- Hand grip for the steel handle of an outdoor priming pump.
- Fits the free end of a round pipe, 21.3 mm outside, with a 0.8 mm chamfer. The pipe's end is sawn and open, and its last 20 mm are knurled.
- Must stay on without glue while a wet or gloved hand pushes and pulls with up to 250 N across the pipe.
- Sun, frost, rain and ozone, all year round.
- It should be pushed on by hand at the bench, and be replaceable.
- 1,000 a year, from a simple tool.

Years of sun and ozone point to EPDM. A plain sleeve holds by its own stretch: the bore is 20 mm, so the pipe opens it by 6.5%, and no glue is needed. The knurl on the pipe's last 20 mm helps it to hold when rain creeps in.

The sleeve is 130 mm long, enough for a gloved hand. Its outside is 28.5 mm, which leaves a wall of 4.25 mm. A 5 mm closed end covers the sawn edge of the pipe and stops the sleeve at the right place; its corner is rounded by 9 mm for the palm.

For wet hands there are 25 grooves round the outside, 3.6 mm apart. They are only 0.5 mm deep and rounded, so the grip comes out of a two-part mould without tearing, and little wall is lost. It is compression moulded over a mandrel that forms the bore.

CAD program (CadQuery, mm):

```python
"""Grip."""

import cadquery as cq

CAST_R = 2
GRIP_D, GRIP_L, GRIP_END_R = 28.5, 130, 9
GRIP_BORE, GRIP_END_T = 20, 5  # stretched 6% on to the pipe
GRIP_GROOVES, GRIP_PITCH, GRIP_FIRST, GRIP_GROOVE_R, GRIP_GROOVE_DEPTH = 25, 3.6, 20, 0.9, 0.5

grip = (
    cq.Workplane("XZ")
    .moveTo(GRIP_BORE / 2, 0)
    .lineTo(GRIP_D / 2 - CAST_R, 0)
    .tangentArcPoint((GRIP_D / 2, CAST_R), relative=False)
    .lineTo(GRIP_D / 2, GRIP_L - GRIP_END_R)
    .tangentArcPoint((GRIP_D / 2 - GRIP_END_R, GRIP_L), relative=False)
    .lineTo(0, GRIP_L)
    .lineTo(0, GRIP_L - GRIP_END_T)
    .lineTo(GRIP_BORE / 2, GRIP_L - GRIP_END_T)
    .close()
    .revolve(360, (0, 0), (0, 1))
)

grooves = (
    cq.Workplane("XZ")
    .pushPoints([(GRIP_D / 2 + GRIP_GROOVE_R - GRIP_GROOVE_DEPTH, GRIP_FIRST + i * GRIP_PITCH) for i in range(GRIP_GROOVES)])
    .circle(GRIP_GROOVE_R)
    .revolve(360, (0, 0), (0, 1))
)

result = grip.cut(grooves)
```
